A folding blade hangs in front of a gripper's deck, and this plate holds its hinge out there. Datum: the hinge's axis in plan, x forward, y from the middle.

The plate lies on a 2 mm metal sheet that ends at x −13. Screws of 4 × 12 mm come up through the sheet at x −126, −76 and −26, y ±22. Two hinge lugs stand on the plate from x −16 to 13, with inner faces at y ±7. Their tenons are 16 × 5 mm and 11.5 mm deep, centred at (−5.5, ±16.5).

The 9 mm blade swings between the lugs and needs an open way from x −20 forward. At full stroke the 12 mm piston rod slants up through the same way, from x −17. A fork and clip, up to y −10.8, rise ahead of x 3. Cup holders limit the width to 76 mm.

A jam pushes the hinge forward with up to 590 N, 16 mm above the plate's top. Build 2 a year, for a dry cell and frequent changes.

Glued tenons, wood screws and later changes suit MDF. At 12 mm it covers the tenons, and the router cuts everything from the underside. The plate is 153 × 68 mm and runs back over all six screws, so the hinge's moment spreads along the sheet.

A slot 14 mm wide runs 55 mm in from the front edge. Its mouth widens to 24 mm over the first 10.5 mm, which leaves at least 1.2 mm beside the fork's clip.

The mortises are round-ended slots, 20.2 × 5.2 mm, that locate the square tenons by their corners. Being narrow, they leave 21.8 of the 27 mm beside the slot. There the jam gives 590 × 22 / (2 × 21.8 × 12² / 6) = 12.4 MPa in bending, and its pull adds 590 / (2 × 21.8 × 12) = 1.1 MPa, so 13.5 MPa in all. It will be higher at the mortises' edges, so that is the place to watch in tests.

The pilots are 2.8 mm across and 10.5 mm deep, and leave 1.5 mm of wood above them.

The part in FreeCAD (millimetres):

```python
"""Top plate. The hinge's axis lies at x = 199, and the underside on z = 0."""

import FreeCAD as App
import Part
from FreeCAD import Vector

BOARD = 12  # MDF
JOINT_PLAY = 0.2  # a mortise over its tenon, for glue
TOP_REAR = 59
TOP_L = 153
TOP_W = 68
TOP_FRONT = TOP_REAR + TOP_L
TOP_FRONT_R, TOP_REAR_R = 4, 2
SLOT_W = 14
SLOT_L = 55  # in from the front edge
SLOT_R = 3
FORK_ROOM = (10.5, 24)  # long and wide: the fork rises into the slot's mouth
TOP_SCREW_X, TOP_SCREW_GRID = 123, (50, 44, 3, 2)
TOP_PILOT, TOP_PILOT_DEPTH = 2.8, 10.5
HINGE_X = 199
HINGE_LUG_Y = (SLOT_W + BOARD) / 2
HINGE_TENON_X = -5.5
HINGE_TENON_T = 5  # flush with the lug's outer face, so the top plate runs on unbroken beside the slot
HINGE_TENON_Y = HINGE_LUG_Y + (BOARD - HINGE_TENON_T) / 2
HINGE_MORTISE_L = 20.2  # over its round ends, which locate the tenon by its corners
ROUTED_R = 2.5


def grid(x, x_pitch, y_pitch, x_count=2, y_count=2):
    """Points of a pattern that is centred on x and on the gripper's middle plane."""
    return [(x + (i - (x_count - 1) / 2) * x_pitch, (j - (y_count - 1) / 2) * y_pitch) for i in range(x_count) for j in range(y_count)]


def upright_edges(shape):
    """Edges that run from the underside to the top of the board."""
    return [e for e in shape.Edges if abs(e.CenterOfMass.z - BOARD / 2) < 0.01]


def rounded_block(x, length, width, radius):
    """Board-thick block with rounded corners, centred on x and on the middle plane."""
    block = Part.makeBox(length, width, BOARD, Vector(x - length / 2, -width / 2, 0))
    return block.makeFillet(radius, upright_edges(block))


def round_ended_block(x, y, length, width):
    """Board-thick block with round ends, centred on x and y; the length is over the ends."""
    r = width / 2
    x0, x1 = x - length / 2 + r, x + length / 2 - r
    wire = Part.Wire([
        Part.LineSegment(Vector(x0, y - r, 0), Vector(x1, y - r, 0)).toShape(),
        Part.Arc(Vector(x1, y - r, 0), Vector(x1 + r, y, 0), Vector(x1, y + r, 0)).toShape(),
        Part.LineSegment(Vector(x1, y + r, 0), Vector(x0, y + r, 0)).toShape(),
        Part.Arc(Vector(x0, y + r, 0), Vector(x0 - r, y, 0), Vector(x0, y - r, 0)).toShape(),
    ])
    return Part.Face(wire).extrude(Vector(0, 0, BOARD))


TOP_SCREWS = grid(TOP_SCREW_X, *TOP_SCREW_GRID)

plate = Part.makeBox(TOP_L, TOP_W, BOARD, Vector(TOP_REAR, -TOP_W / 2, 0))
plate = plate.makeFillet(TOP_FRONT_R, [e for e in upright_edges(plate) if e.CenterOfMass.x > TOP_FRONT - 0.01])
plate = plate.makeFillet(TOP_REAR_R, [e for e in upright_edges(plate) if e.CenterOfMass.x < TOP_REAR + 0.01])

# slot for the blade, and its mouth for the fork
plate = plate.cut(rounded_block(TOP_FRONT, 2 * SLOT_L, SLOT_W, SLOT_R))
plate = plate.cut(rounded_block(TOP_FRONT, 2 * FORK_ROOM[0], FORK_ROOM[1], ROUTED_R))

for x, y in grid(HINGE_X + HINGE_TENON_X, 0, 2 * HINGE_TENON_Y, 1):  # mortises for the lugs' tenons
    plate = plate.cut(round_ended_block(x, y, HINGE_MORTISE_L, HINGE_TENON_T + JOINT_PLAY))

for x, y in TOP_SCREWS:
    plate = plate.cut(Part.makeCylinder(TOP_PILOT / 2, TOP_PILOT_DEPTH, Vector(x, y, 0)))

result = plate.removeSplitter()
Part.show(result)
```
